- Positions three spring contacts behind the face of an appliance connector, and keeps them clean while PVC is shot round it at up to 190 °C and perhaps 20 MPa.
- Datum: connector face, centre of the nose; x right, z up.
- Pins, 6 x 2: earth at (0, 4), lines at (±6.5, -4). They must enter within 0.15 of true.
- Contacts: 4.8 high, round-backed. Backs centred at (-2.2, 4), (-8.7, -4) and (8.7, -4), from 16.5 to 19.9 back; leaves reach forward to 5.15. They arrive already wired, from the rear.
- A cover 2.5 thick closes the rear between 21.5 and 24, round the three crimps. Its tongues, 2 wide, reach into the cavities as far as 20 and keep the contacts from backing out.
- Room: 26 x 18.5, from 2 to 26 back.
- 250 V; at least 2.5 between poles.
- 50,000 a year.

Any seam beside the springs is a way in for the melt, so this is a seamless cup, open at the rear where the wired contacts enter. Glass-filled PBT, V-0, stands the heat; it is injection moulded with the cavities drawn rearward.

The front wall is 2.2 thick. Funnels 1.2 long lead to openings of 6.3 x 2.3, which hold each pin within 0.15 and can be shut by pins in the later mould.

Cavities are 5.2 high, so a channel has 0.2 of play a side and can flex. They narrow at 16.5 to stop its back. The wall between the rows is 8 - 5.2 = 2.8. The outer walls above and below the leaves are 2.1 over a span of 6.55: 20 x 6.55² / (2 x 2.1²) = 97 MPa in the shot, to be proved.

The cover seats on a ledge of 0.8, with a lead-in of 0.3. Draft is 0.6 degree, but none on the seats. Two grooves outside lead melt to the face and key the skin.

CAD program (FreeCAD, mm):

```python
"""Contact housing. A seamless cup. Each wired contact goes in from behind, with play round its channel, and stops at the end of its seat."""

import math

import FreeCAD as App
import Part
from FreeCAD import Vector

FINE_DRAFT = 0.6
EDGE = 0.4
PIN_W, PIN_T, PIN_PITCH, EARTH_OFFSET = 6, 2, 13, 8
LINE_SLOT, EARTH_SLOT, SLOT_H, LEAD_IN = 6.6, 7.4, 2.8, 0.3
CONTACT_T = 0.8
CONTACT_BEND_R = 2 * CONTACT_T
CHANNEL_AT = 16.5
BACK_X = 2.2  # from a pin's middle to the centre of its channel's back
HOUSING_AT, CAVITY_AT, COVER_AT, HOUSING_END = 2, 4.2, 21.5, 24
HOUSING_W, HOUSING_H, HOUSING_R = 25, 17.6, 3.5
PIN_PLAY, FUNNEL_LONG = 0.15, 1.2  # the openings keep a pin within its leaves' lift, so both press
CHANNEL_PLAY = 0.2  # a side: the legs open by 0.1 at most, and never meet the wall
CAVITY_W, CAVITY_H, LEDGE = 6.7, 2 * (CONTACT_BEND_R + CONTACT_T + CHANNEL_PLAY), 0.8  # the cover seats on a ledge round the cavities
ANVIL_R = CAVITY_H / 2  # a crimp's floor lies on the round of its seat
JAW = 1
GROOVE_W, GROOVE_X, GROOVE_Z, CORING_D, CORING_Z = 4, 8.2, 0.9, 3.4, -3.5
PINS = [(0, EARTH_OFFSET / 2), (PIN_PITCH / 2, -EARTH_OFFSET / 2), (-PIN_PITCH / 2, -EARTH_OFFSET / 2)]  # earth, L, N
CONTACTS = [
    App.Placement(Vector(x, 0, z), App.Rotation(Vector(0, 1, 0), 180 if x > 0 else 0))
    * App.Placement(Vector(-BACK_X, 0, 0), App.Rotation())
    for x, z in PINS
]  # backs outward

ORIGIN, X_AXIS, Y_AXIS, Z_AXIS = Vector(0, 0, 0), Vector(1, 0, 0), Vector(0, 1, 0), Vector(0, 0, 1)


def draft(long):
    """How far a drafted wall leans in over its length."""
    return long * math.tan(math.radians(FINE_DRAFT))


def drafted_block(width, height, r, long):
    """A round-cornered block along y from the origin, narrower at its far end."""
    lean = draft(long)
    x, z = width / 2 - r, height / 2 - r
    parts = [
        Part.makeWedge(-x - r, 0, -z, -z, -x - r + lean, x + r, long, z, z, x + r - lean),
        Part.makeWedge(-x, 0, -z - r, -z - r + lean, -x, x, long, z + r, z + r - lean, x),
    ]
    corner = Part.makeCone(r, r - lean, long, ORIGIN, Z_AXIS, 90).rotated(ORIGIN, X_AXIS, -90)
    for turn, (cx, cz) in enumerate([(x, -z), (-x, -z), (-x, z), (x, z)]):
        parts.append(corner.rotated(ORIGIN, Y_AXIS, 90 * turn).translated(Vector(cx, 0, cz)))
    return parts[0].multiFuse(parts[1:]).removeSplitter()


def rectangle(x, y, z, width, height):
    """A rectangle across the housing at y, round its middle."""
    w, h = width / 2, height / 2
    corners = [(x - w, z - h), (x + w, z - h), (x + w, z + h), (x - w, z + h), (x - w, z - h)]
    return Part.makePolygon([Vector(cx, y, cz) for cx, cz in corners])


def pin_ways():
    """Each pin's way in: a chamfered slot in the face, then a funnel to a close opening in the housing."""
    opening, ways = (PIN_W + 2 * PIN_PLAY, PIN_T + 2 * PIN_PLAY), []
    for (x, z), width in zip(PINS, (EARTH_SLOT, LINE_SLOT, LINE_SLOT)):
        mouth, slot = (width + 2 * LEAD_IN, SLOT_H + 2 * LEAD_IN), (width, SLOT_H)
        sections = [
            rectangle(x, y, z, *size)
            for y, size in ((0, mouth), (LEAD_IN, slot), (HOUSING_AT, slot), (HOUSING_AT + FUNNEL_LONG, opening), (CAVITY_AT, opening))
        ]
        ways.append(Part.makeLoft(sections, True, True))
    return ways


def housing_outside():
    """Two grooves lead the melt to the face, and key the skin."""
    block = drafted_block(HOUSING_W, HOUSING_H, HOUSING_R, HOUSING_END - HOUSING_AT)
    block = block.rotated(ORIGIN, X_AXIS, 180).translated(Vector(0, HOUSING_END, 0))
    groove = drafted_block(GROOVE_W, HOUSING_H, 2 * EDGE, COVER_AT - HOUSING_AT)
    for x in (GROOVE_X, -GROOVE_X):
        block = block.cut(groove.translated(Vector(x, HOUSING_AT, GROOVE_Z + HOUSING_H / 2)))
    return block


def seat(r, long):
    """The room of a contact's channel: round at its back."""
    top, bottom = Vector(0, CHANNEL_AT, r), Vector(0, CHANNEL_AT, -r)
    back = Part.Arc(top, Vector(-r, CHANNEL_AT, 0), bottom).toShape()
    sides = Part.makePolygon([bottom, Vector(long, CHANNEL_AT, -r), Vector(long, CHANNEL_AT, r), top])
    face = Part.Face(Part.Wire([back] + sides.Edges))
    return face.extrude(Vector(0, HOUSING_END - CHANNEL_AT, 0))


def leaf_seat(r, left, right):
    """The drafted room of a contact's leaves, cut flat at its back."""
    long = CHANNEL_AT - CAVITY_AT
    lean = draft(long)
    back = Part.makeCone(r, r - lean, long, ORIGIN, Z_AXIS, 180)
    back = back.rotated(ORIGIN, Z_AXIS, 90).rotated(ORIGIN, X_AXIS, 90).translated(Vector(0, CHANNEL_AT, 0))
    flat = Part.makeWedge(left + lean, CAVITY_AT, -2 * r, -2 * r, left, r, CHANNEL_AT, 2 * r, 2 * r, r)
    front = Part.makeWedge(0, CAVITY_AT, -r + lean, -r, 0, right - lean, CHANNEL_AT, r - lean, r, right)
    return back.common(flat).fuse(front)


def cover_outline(y, fat=0):
    """An inverted T between the three crimps."""
    bar, high = PIN_PITCH / 2 + BACK_X + JAW + fat, CAVITY_H / 2 + LEDGE + fat
    left, right = -BACK_X - JAW - fat, CAVITY_W / 2 + LEDGE + fat
    low, step, top = -EARTH_OFFSET / 2 - high, -EARTH_OFFSET / 2 + high, EARTH_OFFSET / 2 + high
    corners = [(-bar, low), (bar, low), (bar, step), (right, step), (right, top), (left, top), (left, step), (-bar, step)]
    return [Vector(x, y, z) for x, z in corners]


def pocket(y, fat=0):
    """The room of the cover, and of the crimps' floors beside it."""
    outline = cover_outline(y, fat)
    earth, line, neutral = [place.Base for place in CONTACTS]
    r = ANVIL_R + fat
    half = math.sqrt(r**2 - (JAW + fat) ** 2)
    edges, start = [], []
    for corners, back, side in ((outline[:2], line, 1), (outline[2:6], earth, -1), (outline[6:], neutral, -1)):
        wall = corners[-1].x
        first, last = Vector(wall, y, back.z - side * half), Vector(wall, y, back.z + side * half)
        edges += Part.makePolygon(start + corners + [first]).Edges
        edges.append(Part.Arc(first, Vector(back.x + side * r, y, back.z), last).toShape())
        start = [last]
    edges.append(Part.LineSegment(start[0], outline[0]).toShape())
    return Part.Wire(edges)


def mouth():
    """The lead-in round that pocket."""
    return Part.makeLoft([pocket(HOUSING_END - LEAD_IN), pocket(HOUSING_END, LEAD_IN)], True, True)


# the channels run out through the cover's room, and leave the crimps' floors beside it
channel_room = seat(CAVITY_H / 2, BACK_X + CAVITY_W / 2)
# narrower round the leaves, which its walls stop
leaf_room = leaf_seat(CAVITY_H / 2, BACK_X - CAVITY_W / 2, BACK_X + CAVITY_W / 2)
cavity = leaf_room.fuse(channel_room)

housing = housing_outside()
for place in CONTACTS:
    room = cavity.copy()
    room.Placement = place
    housing = housing.cut(room)
coring_long = COVER_AT - CAVITY_AT
coring = Part.makeCone(
    CORING_D / 2, CORING_D / 2 - draft(coring_long), coring_long, Vector(0, COVER_AT, CORING_Z), Vector(0, -1, 0)
)
corners = cover_outline(COVER_AT)
cover_room = Part.Face(Part.makePolygon(corners + corners[:1])).extrude(Vector(0, HOUSING_END - COVER_AT, 0))
housing = housing.cut(coring).cut(cover_room).cut(mouth())
for way in pin_ways():
    housing = housing.cut(way)

result = housing.removeSplitter()
Part.show(result)
```
